Two of these hold a lock's side plates together, and each also stops the crank that swings between them.

- Datum: the rivet's own axis, and the mid-plane between the plates.
- Plates: soft steel, 0.91 mm thick, with 2.65 mm holes and inner faces 8.0 mm apart. The hub between them is 7.8 mm wide and must stay free.
- Crank: 2.4 mm thick, on the mid-plane. It must come to rest with its flank 2.0 mm from the rivet's axis.
- Load: up to 210 N across the middle, from pressure on the bolt and a forced key together.
- Room outside each plate: 1.5 mm.
- The joint is closed once and never opened.
- Greased, 100,000 cycles, 400,000 pieces a year.

Stop and spacer can be one shouldered pin. The crank's rest position sets the body at 4.0 mm diameter, and the plates set its length at 8.0 mm. The shoulders leave the 7.8 mm hub 0.2 mm of total play, however hard the ends are riveted.

A 2.5 mm tail goes through each plate and is upset to a low cone, 3.75 mm across and 0.6 mm high. That leaves a shoulder 0.75 mm wide inside and a head well over the 2.65 mm hole outside.

The tails must spread without cracking, so the steel is soft C10C, cold headed and zinc plated. It is strong enough: taken as a simple beam, the body sees 210 × 8 / 4 / 6.28 = 67 MPa, and each tail 105 / 4.9 = 21 MPa of shear.

The part in FreeCAD (millimetres):

```python
"""Spacer rivet."""

import FreeCAD as App
import Part
from FreeCAD import Vector

SIDE_T = 0.91
SIDE_GAP = 8
RIVET_D = 2.5
RIVET_HEAD_H = 0.6
SPACER_D = 4
UPSET = 1.5  # a rivet head's width over its tail's diameter
d = SPACER_D
length = SIDE_GAP
tail = RIVET_D
sheet = SIDE_T
head = RIVET_HEAD_H

grip = length + 2 * sheet
rivet_head = Part.makeCone(UPSET * tail / 2, tail / 2, head, Vector(0, 0, grip / 2))
spacer = Part.makeCylinder(d / 2, length, Vector(0, 0, -length / 2))
shank = Part.makeCylinder(tail / 2, grip, Vector(0, 0, -grip / 2))
rivet = spacer.multiFuse([
    shank,
    rivet_head,
    rivet_head.mirror(Vector(0, 0, 0), Vector(0, 0, 1)),
]).removeSplitter()

result = rivet
Part.show(result)
```
